Two beams a cell, 400 a year, are to span the roof frame of a packaging machine from side to side and carry the tubes from which its robot hangs. Each fits between steel side tubes that are 200 mm high and stand 2,120 mm apart; measured from its middle, M12 bolts go down through it into the posts at ±1,025 mm on its centre line, the robot's tubes sit on top at −170 and +390 mm with up to 2 kN each, and door switches hang underneath on M5 screws at ±692 and ±718 mm, 25 mm outward of the centre line. Door stops are welded under it at ±660 mm. It may sink no more than 0.5 mm under the robot, in a dry indoor hall.

Stiffness decides here. With the whole 4 kN placed at mid-span, as a safe case, a 100 × 200 × 5 tube on edge sinks 4,000 × 2,220³ / (48 × 210,000 × 14.6 million) = 0.30 mm, inside the 0.5 mm allowed. The real bending moment is about 1.7 kN m, or 12 N/mm².

S235 tube welds readily to the side tubes, and at 200 mm high it meets them flush at top and bottom. It is sawn square to 2,120 mm.

Each post bolt has a 13.5 mm hole in the lower wall and 24.5 mm in the upper one, where a 24 mm sleeve is welded in to carry the preload past the hollow. The switches get four M5 threads in the lower wall. The hole pattern is symmetrical about the middle.

The model, in CadQuery:

```python
"""Cross beam."""

import cadquery as cq

CLEAR = {3: 3.4, 4: 4.5, 5: 5.5, 6: 6.6, 8: 9, 10: 11, 12: 13.5, 16: 17.5}  # ISO 273 clearance holes


def grid(us, vs):
    return [(u, v) for u in us for v in vs]


def pair(half, middle=0):
    return (middle - half, middle + half)


POST_Y = 1215
POST_D = 250
RHS_W, RHS_H, RHS_WALL = 100, 200, 5
ROOF_X, ROOF_END = 1110, POST_Y + POST_D / 2
CROSS_BOLT = (1025, ROOF_END - RHS_W / 2)
SLEEVE = (24, 5)
SWITCH_X = 705
SWITCH_SCREWS = grid(pair(13), [1315])


def pins(bottom, points, d):
    return cq.Workplane("XY", origin=(0, 0, bottom)).pushPoints(points).circle(d / 2).extrude(RHS_WALL)


def hollow_section(length, width, height, wall):
    """EN 10219 rectangular tube."""
    bore = cq.Workplane("XY").box(length, width - 2 * wall, height - 2 * wall).edges("|X").fillet(wall)
    return cq.Workplane("XY").box(length, width, height).edges("|X").fillet(2 * wall).cut(bore)


def moved(points, du=0, dv=0):
    return [(u + du, v + dv) for u, v in points]


def sleeved(tube, points):
    """Holes in a roof tube for a bolt, and for the sleeve that takes its preload."""
    return (
        tube
        .cut(pins(-RHS_H / 2, points, CLEAR[12]))
        .cut(pins(RHS_H / 2 - RHS_WALL, points, SLEEVE[0] + 0.5))
    )


def make_cross_beam():
    beam = hollow_section(2 * ROOF_X - RHS_W, RHS_W, RHS_H, RHS_WALL)
    beam = sleeved(beam, grid(pair(CROSS_BOLT[0]), [0]))
    for x in pair(SWITCH_X):
        beam = beam.cut(pins(-RHS_H / 2, moved(SWITCH_SCREWS, x, RHS_W / 2 - ROOF_END), 5))
    return beam


result = make_cross_beam()
```
